Two of a toy quadcopter's four rotors turn clockwise, seen from above; this is their propeller.
- Datum: top end of the drive shaft, on its axis, mm.
- Shaft: 2.47 across, with a flat 0.85 from the axis over its top 2.5, and a 1.3 cross hole 5.2 below the end, square to the flat's own direction. The upper bearing's face is 8.2 below the end, and the shaft has 0.6 of end float.
- Each propeller must lift 0.31 N at about 5,000 rpm for 3.7 mN m.
- Room: radius 69 at the tips. Guard struts pass 9.3 below the shaft's end, a screw head at radius 10.4 reaches 7.8 below it, and the body rises to 2.8 below it at radius 65.
- It hits furniture and fingers, and is replaced with a screwdriver.
- 200,000 a year; two slides at most in the mould.

Low hover power wants a large disc, so I use nearly all the room: 130 mm across, about 4 mm inside the limit.

The chord is 16 mm at radius 16.5, set at 27 degrees, and narrows to 8 mm at radius 61, at 14 degrees, since the tip moves faster. The low trailing edge lies inboard, where there is room below, and the tips run about level with the shaft's end, clear of the body. Lift and torque are to be tested.

The blades are 0.8 to 1.1 mm thick over most of their length, with 0.7 mm edges. PP fills that and bends when it hits something.

The hub is 5.6 mm across. Its 2.44 mm bore is a push fit that ends on the shaft's tip, which sets the height and leaves the 0.6 mm float below. A flat in the bore takes the torque and lines up the cross hole. One 1.2 mm screw, on a flat seat in the hub's side, keeps it on.

The model, in build123d:

```python
"""Propeller CW. Its z is the height above the floor that the quadcopter stands on: the shaft's top end, the brief's datum, is at z = 68.5."""

import math
from build123d import *

DECK_Z = 60
BUSH_L = 2
UPPER_BUSH_Z = DECK_Z + 0.3 - BUSH_L
END_FLOAT = 0.6
SHAFT_D = 2.47
SHAFT_TOP = 68.5
FLAT_X, FLAT_Z = 0.85, 66  # the flat that clocks and drives the propeller
HUB_D, HUB_Z, HUB_TOP, CROSS_Z, CROSS_SEAT = 5.6, UPPER_BUSH_Z + BUSH_L + END_FLOAT, 72, 63.3, 2.5
HUB_BORE = SHAFT_D - 0.03  # a push fit, which keeps the shaft up while the screw goes in
CROSS_PILOT = 0.95
BLADE = [(1.2, (2, 71), (-2, 69.4), 1.6), (16.5, (5.5, 71.2), (-9, 63.9), 1.1), (61, (3.6, 70.8), (-4.4, 68.8), 0.9), (64, (2.4, 70.5), (-3.8, 68.9), 0.85), (64.9, (0.6, 70), (-2.6, 69.2), 0.8)]
BLADE_EDGE, CAMBER = 0.7, 0.05


def lean(degrees, height):
    return abs(height) * math.tan(math.radians(degrees))


def post(spots, d, root, tip, draft=0.8, mode=Mode.ADD):
    """Round posts, or holes, that are d across at the tip and widen toward the root."""
    wide = d / 2 + lean(draft, tip - root)
    with Locations(*[(x, y, (root + tip) / 2) for x, y in spots]):
        if draft:
            Cone(*((wide, d / 2) if tip > root else (d / 2, wide)), abs(tip - root), mode=mode)
        else:
            Cylinder(d / 2, abs(tip - root), mode=mode)


def outline(at, size, z, r=0.0, turn=0.0):
    """A rectangle at height z, with round corners, or round ends if r is half its width."""
    with BuildSketch(Plane.XY.offset(z)) as sketch:
        with Locations(at):
            if r > min(size) / 2 - 0.001:
                SlotOverall(max(size), min(size), rotation=turn + 90 * (size[1] > size[0]))
            elif r > 0:
                RectangleRounded(*size, r, rotation=turn)
            else:
                Rectangle(*size, rotation=turn)
    return sketch.sketch


def block(at, size, root, tip, draft=0.8, r=0.0, turn=0.0, mode=Mode.ADD):
    """A rib, pad or pocket that has this size at the tip and widens toward the root."""
    more = lean(draft, tip - root)
    foot = outline(at, (size[0] + 2 * more, size[1] + 2 * more), root, r and r + more, turn)
    upright = extrude(foot, abs(tip - root), taper=draft, mode=Mode.PRIVATE)
    add(upright if tip > root else upright.mirror(Plane.XY.offset(root)), mode=mode)


def camber_line(row, hand):
    """Leading edge, crown and trailing edge of a blade's section, as (y, z)."""
    lead, trail = Vector(*row[1]), Vector(*row[2])
    crown = (lead + trail) / 2 + Vector(0, CAMBER * (lead - trail).length * (row[0] > HUB_D))
    return [Vector(hand * p.X, p.Y) for p in (lead, crown, trail)]


hand = -1

sections = []
for row in BLADE:
    line, thick = camber_line(row, hand), (BLADE_EDGE, row[3], BLADE_EDGE)
    back, face = ([p + Vector(0, side * t / 2) for p, t in zip(line, thick)] for side in (1, -1))
    with BuildSketch(Plane.YZ.offset(row[0])) as section:
        with BuildLine():
            Spline(*back)
            Line(back[2], face[2])
            Spline(*face[::-1])
            Line(face[0], back[0])
        make_face()
    sections.append(section.sketch)
with BuildPart() as blade:
    loft(sections, ruled=True)
with BuildPart() as socket:  # the shaft bottoms in it, and its flat brings the cross holes in line
    post([(0, 0)], HUB_BORE, HUB_Z, SHAFT_TOP, 0)
    post([(0, 0)], HUB_BORE - 0.2, HUB_Z, HUB_Z + 0.4, 45)
    block((FLAT_X + 1.02, 0), (2, SHAFT_D), FLAT_Z + 0.3, SHAFT_TOP, 0, mode=Mode.SUBTRACT)
with BuildPart() as rotor:
    post([(0, 0)], HUB_D - 0.2, HUB_TOP - 3, HUB_Z, math.degrees(math.atan(0.1 / (HUB_TOP - 3 - HUB_Z))))
    post([(0, 0)], HUB_D, HUB_TOP - 3, HUB_TOP, 0)
    add([blade.part, blade.part.mirror(Plane.YZ).mirror(Plane.XZ)])
    add(socket.part, mode=Mode.SUBTRACT)
    block((0, CROSS_SEAT + 1), (HUB_D, 2), HUB_Z, CROSS_Z + 1.5, 0, mode=Mode.SUBTRACT)
    with Locations((0, 0, CROSS_Z)):
        Cylinder(CROSS_PILOT / 2, HUB_D + 1, rotation=(90, 0, 0), mode=Mode.SUBTRACT)

result = rotor.part
```
